- Keeps fingers from under a small air press while the operator watches the tool.
- Datum: the ram axis, and z = 0 at the top of the block that carries the guard.
- Fixing: M5 threads in that block at (−6, −19) and (44, −19). The block spans x −15 to 54 and y −25 to 25; its top is cut away within 72 mm of (−12, 62), where the nests pass.
- Work nests pass underneath, their tops at z = −1. At rest one nest's side edge lies at x = 4.
- Punch holder: 24 mm across, its lower face at z = 26 raised and z = 1 lowered.
- A guide arm above it comes down to z = 31.
- Openings to the tool: 4 mm at most under the raised holder (ISO 13857). Between guard and arm a finger needs 25 mm (ISO 13854).
- 30 a year.

Two gaps set the heights. The arm comes down to 31 mm, so the plate may be 6 mm thick and no more. The raised holder stops at 26 mm, so a ring round it must reach 22 mm to leave 4 mm.

The ring is bored to 26 mm, 1 mm clear of the holder all round, and is 30 mm outside. The lowered arm comes within 9 mm of this ring, short of the 25 mm. Its top edge is therefore bevelled by 1.5 mm, which leaves a fingertip a rim of only 0.5 mm to rest on.

The plate lies flat on the block, 1 mm over the nests, and follows the block's outline except at one corner. There it runs from 2 mm over the nest's edge to a tangent on the ring.

Clear polycarbonate shows the tool and does not splinter. At 30 a year it is milled in one piece from plate, ring included, so no joint can come loose. The cutter leaves its faces matt, so they must be vapour-polished before the tool shows clearly through them.

CAD program (CadQuery, mm):

```python
"""Finger guard. The plate stays 25 mm under the guide arm (ISO 13854); the ring hugs the holder and is bevelled, so that it leaves a finger no ledge."""

import math
import cadquery as cq

CLEARANCE = {3: 3.4, 4: 4.5, 5: 5.5, 6: 6.6, 10: 11, 12: 13.5}

DIAL_TOP = 129
RIVET = (-12, 62)  # the ram axis in a nest's own coordinates; under the ram the nest stands turned by 180 degrees
NEST_X = (-16, 14)
NEST_H = 7
GUIDE_ARM_Z = 193
HOLDER_D = 24
HOLDER_L = 30
GUARD_GAP = 4
GUARD_X = (-15, 54)
GUARD_W = 50
GUARD_Z = (DIAL_TOP + NEST_H + 1, GUIDE_ARM_Z - HOLDER_L - GUARD_GAP)
GUARD_T, GUARD_D, GUARD_BEVEL = 6, HOLDER_D + 2, 1.5
GUARD_SCREWS = [(-6, -19), (44, -19)]

GUARD_H, GUARD_R = GUARD_Z[1] - GUARD_Z[0], -GUARD_X[0]


def on_ring(angle):
    return GUARD_R * math.cos(angle), GUARD_R * math.sin(angle)


def finger_guard_outline():
    (left, right), half = GUARD_X, GUARD_W / 2
    corner = (RIVET[0] - NEST_X[0] - 2, half)  # 2 mm over the nest's edge
    tangent = math.atan2(corner[1], corner[0]) + math.acos(GUARD_R / math.hypot(*corner))
    return (
        cq.Workplane("XY")
        .moveTo(left, 0)
        .lineTo(left, -half)
        .lineTo(right, -half)
        .lineTo(right, half)
        .lineTo(*corner)
        .lineTo(*on_ring(tangent))
        .threePointArc(on_ring((tangent + math.pi) / 2), (left, 0))
        .close()
    )


plate = finger_guard_outline().extrude(GUARD_T).edges("|Z and (>X or <Y)").fillet(2)
ring = cq.Workplane("XY").circle(GUARD_R).extrude(GUARD_H).faces(">Z").edges().chamfer(GUARD_BEVEL)

guard = (
    plate.union(ring)
    .copyWorkplane(cq.Workplane("XY", origin=(0, 0, GUARD_H)))
    .pushPoints([(0, 0)])
    .hole(GUARD_D)
    .pushPoints(GUARD_SCREWS)
    .hole(CLEARANCE[5])
)

result = guard
```
